Floor plate of a 42 kg indoor robot that carries 30 kg; 2,000 a year.

Places (x,y) in mm from midway between the drive wheels, y rearward:
- Castors (±160,±180), M6 on 48 squares, to 230 N each.
- Wheel-arm clevises (±138,−100): along y, M6 17 apart, 4 mm dowels 40 apart. Buffers M6 (±138,48).
- Tyres 172×50 at x ±190, shifting 5 along y. Arms and dampers pass at x 113–156, y −63 to 27.
- Posts M6 (±186,±110).
- Battery 150 square from below, boss 24×12 ahead at x −15; M4 (±89,±55), (±55,±89).
- Lidar 77 round, on a bracket 83 wide and 60 long that rises through the plate, from below (0,−188), plug behind; M4 (±53.5,−168), (±53.5,−208).
- Speakers 48 (±72,−128), M3 on 42.
- Driver M3 138×60 (0,158).
- Dock M4 (±28,222), neck 12 between.
- Lead posts M4 (±101.5,94).
- Bumper switches M3 (±77.1,−236.5), (±97.7,−223.2).
- Skirt mounts M4 (±224.5,±122), (±218,170), (±100,225). Skirt inside 483×505; stop it after 4.

Everything bolts to one level, so a flat plate does the job. I laser-cut it from 4 mm S235, which needs no tooling, and drill the threaded holes afterwards. The four dowel holes are cut small and reamed to 4 H7, because the dowels are pressed in. M3 and M4 threads go straight into the 4 mm, except at the skirt mounts, where 5.5 mm holes pass screws from below. The castors and clevises carry more, so their holes are 8.7 mm for M6 clinch nuts.

The outline is 475 × 497 mm, which leaves the skirt 4 mm before it meets the edge. The wheel openings leave 8 mm ahead of and behind each tyre, of which about 4 mm remains when the wheel drops fully.

Beside the battery only 23 mm of plate is left, and outside the tyre 14.5 mm. The posts stand 70 mm from the castor rows, so most of the tray load reaches the castors without crossing these narrow strips, but its bending does cross them. The castor wheels trail 23 mm behind their swivels, so it is worst in reverse, when the front ones stand 93 mm from the posts and the rear ones 47 mm. Even with 230 N on every castor that is 2 × 230 × 93 = 43 N·m at the front posts, falling to 2 × 230 × 47 = 22 N·m at the rear ones. A quarter of the way along, where the battery's front M4 holes leave the four strips 67 mm wide in all, 37.5 N·m makes 210 MPa, against a yield of 235 MPa.

The battery opening has a notch for the boss on one side only, so the pack goes in one way round. A second notch lets the lidar's plug through.

The model, in FreeCAD:

```python
"""Chassis plate."""

import FreeCAD as App
import Part
from FreeCAD import Vector

BASE_W, BASE_D, BASE_BOW_R, BASE_CORNER_R = 494, 516, 650, 85
SKIRT_WELLS = [(s * 224.5, t * 122) for s in (-1, 1) for t in (-1, 1)]  # they pass outside the tyres
REAR_SKIRT_WELLS = [(s * x, y) for s in (-1, 1) for x, y in ((218, 170), (100, 225))]
CHASSIS_T, CHASSIS_INSET = 4, 9.5  # the plate's edge ends the skirt's travel
POSTS = [(s * 186, t * 110) for s in (-1, 1) for t in (-1, 1)]
TRACK = 380
WHEEL_D = 172
WHEEL_W = 50
WHEEL_ROOM = 8
ARM_X = 138
ARM_L = 100
CASTORS = [(s * 160, t * 180) for t in (-1, 1) for s in (-1, 1)]
CAP_L = 52
TAIL_REACH = 148  # from the pivot to the bump stop
DAMPER_Y = -50
CLEVIS_PITCH = 17
DOWEL_D = 4
DOWEL_PITCH = 40
BATTERY_SOCKET = (-15, 64)
BATTERY_KEY = (24, 12, 20)
SHEET_T, HAT_FLANGE = 1.5, 20
BATTERY_W = 150
BAY_PLAY = 0.5
BAY_PITCH = 110
LIDAR_Y = -188
LIDAR_D = 77
LIDAR_SEAT = (80, 60, 43.5)
LIDAR_PITCH = 40
SWITCH_INSET = 22
SWITCH_TURN = 8
DRIVER_AT = (0, 158)
DRIVER_PITCH = (138, 60)
SPEAKERS = [(s * 72, -128) for s in (-1, 1)]
DOCK_Y = 232
DOCK_PITCH = 56
DOCK_NECK = 12
LEAD_X, LEAD_CLIP_Y = 90, 94  # the motors' leads
CLEAR = {3: 3.4, 4: 4.5, 5: 5.5, 6: 6.6}  # clearance holes
BOW_Y = BASE_BOW_R - BASE_D / 2
SIDES = (-1, 1)
CASTOR_HX = 48  # bolt holes apart, along the plate's length
CASTOR_HY = 48  # bolt holes apart, along its width
SPEAKER_CUT = 48  # cut-out
SPEAKER_PITCH = 42  # between the screw holes, both ways
BUFFER_STUD = 6  # stud thread: M
P_CLIP_NYLON_HX = 11.5  # from the cable's axis to the screw
BUMPER_SWITCH_HOLES = [(-11.1, 5.15), (11.1, -5.15)]  # their places, from the body's middle
USB_GRIP = (12, 6.4, 22)  # width, height, length with the strain relief


def round_corners(solid, radius):
    """Fillet all the upright edges."""
    return solid.makeFillet(radius, [e for e in solid.Edges if e.BoundBox.ZLength > CHASSIS_T / 2])


def rounded_box(width, depth, radius, at=(0, 0)):
    """A plate-thick box with round corners, centred on a point."""
    corner = Vector(at[0] - width / 2, at[1] - depth / 2, 0)
    return round_corners(Part.makeBox(width, depth, CHASSIS_T, corner), radius)


def grid(pitch_x, pitch_y, at=(0, 0)):
    return [(at[0] + s * pitch_x / 2, at[1] + t * pitch_y / 2) for s in SIDES for t in SIDES]


def base_plan(inset):
    """Straight sides, bowed front and rear, round corners."""
    width = BASE_W - 2 * inset
    plan = Part.makeBox(width, 2 * BASE_D, CHASSIS_T, Vector(-width / 2, -BASE_D, 0))
    for side in SIDES:
        plan = plan.common(Part.makeCylinder(BASE_BOW_R - inset, CHASSIS_T, Vector(0, side * BOW_Y, 0)))
    return round_corners(plan, BASE_CORNER_R - inset)


def hat_pitch(width):
    return width + 2 * SHEET_T + HAT_FLANGE + 4


BAY_W = BATTERY_W + 2 * BAY_PLAY
BAY_TOP_SCREWS, BAY_LID_SCREWS = grid(hat_pitch(BAY_W), BAY_PITCH), grid(BAY_PITCH, hat_pitch(BAY_W))
LIDAR_SEAT_SCREWS = grid(hat_pitch(LIDAR_SEAT[0]), LIDAR_PITCH, (0, LIDAR_Y))
CASTOR_SCREWS = [p for c in CASTORS for p in grid(CASTOR_HX, CASTOR_HY, c)]
CLEVIS_SCREWS, DOWELS = (grid(2 * ARM_X, pitch, (0, -ARM_L)) for pitch in (CLEVIS_PITCH, DOWEL_PITCH))
BUFFERS = [(s * ARM_X, TAIL_REACH - ARM_L) for s in SIDES]
MOUNTS = SKIRT_WELLS + REAR_SKIRT_WELLS
SWITCH_SCREWS = []
for s in SIDES:
    turn = App.Placement(Vector(0, BOW_Y, 0), App.Rotation(Vector(0, 0, 1), s * SWITCH_TURN))
    for x, y in BUMPER_SWITCH_HOLES:
        p = turn.multVec(Vector(s * x, SWITCH_INSET - BASE_BOW_R - y, 0))
        SWITCH_SCREWS.append((p.x, p.y))
SPEAKER_SCREWS = [p for c in SPEAKERS for p in grid(SPEAKER_PITCH, SPEAKER_PITCH, c)]
DOCK_SCREW_Y = DOCK_Y - 10
DOCK_SCREWS = [(s * DOCK_PITCH / 2, DOCK_SCREW_Y) for s in SIDES]
LEAD_SCREWS = [(s * (LEAD_X + P_CLIP_NYLON_HX), LEAD_CLIP_Y) for s in SIDES]
SOCKET_H = 6
CLINCH_SHANK = {4: 5.4, 6: 8.7}

inner, wheel, outer, reach = LEAD_X + 10, (TRACK - WHEEL_W) / 2 - WHEEL_ROOM, (TRACK + WHEEL_W) / 2 + WHEEL_ROOM, WHEEL_D / 2 + WHEEL_ROOM
axle, damper = CAP_L / 2 + WHEEL_ROOM, DAMPER_Y - 2 * WHEEL_ROOM
opening = [(outer, -reach), (outer, reach), (wheel, reach), (wheel, axle), (inner, axle), (inner, damper), (wheel, damper), (wheel, -reach)]
holes = [(3, SPEAKER_SCREWS + SWITCH_SCREWS + grid(*DRIVER_PITCH, DRIVER_AT)), (4, BAY_TOP_SCREWS + BAY_LID_SCREWS + LIDAR_SEAT_SCREWS + DOCK_SCREWS + LEAD_SCREWS),
         (BUFFER_STUD, BUFFERS), (DOWEL_D, DOWELS), (CLINCH_SHANK[6], CASTOR_SCREWS + CLEVIS_SCREWS), (CLEAR[5], MOUNTS),
         (CLEAR[6], POSTS), (SPEAKER_CUT, SPEAKERS), (DOCK_NECK + 1, [(0, DOCK_SCREW_Y)])]

plate = base_plan(CHASSIS_INSET)
plate = plate.cut(rounded_box(BAY_W + 3, BAY_W + 3, 4))
# the battery's boss passes here only, so that it goes in one way round
plate = plate.cut(rounded_box(BATTERY_KEY[0] + 6, 2 * BATTERY_KEY[1] + 6, 4, (BATTERY_SOCKET[0], -BATTERY_W / 2)))
# the lidar goes in from below
plate = plate.cut(rounded_box(LIDAR_SEAT[0] + 7, LIDAR_D + 3 * SOCKET_H, 4, (0, LIDAR_Y + SOCKET_H)))
# and its plug with it
plate = plate.cut(rounded_box(2 * USB_GRIP[0], 3 * USB_GRIP[2], 6, (0, LIDAR_Y + LIDAR_D / 2 + SOCKET_H)))

outline = Part.makePolygon([Vector(x, y, 0) for x, y in opening + opening[:1]])
wheel_well = round_corners(Part.Face(outline).extrude(Vector(0, 0, CHASSIS_T)), 6)
plate = plate.cut(wheel_well)
plate = plate.cut(wheel_well.mirror(Vector(0, 0, 0), Vector(1, 0, 0)))

for d, places in holes:
    plate = plate.cut([Part.makeCylinder(d / 2, CHASSIS_T, Vector(x, y, 0)) for x, y in places])

result = plate.removeSplitter()
Part.show(result)
```
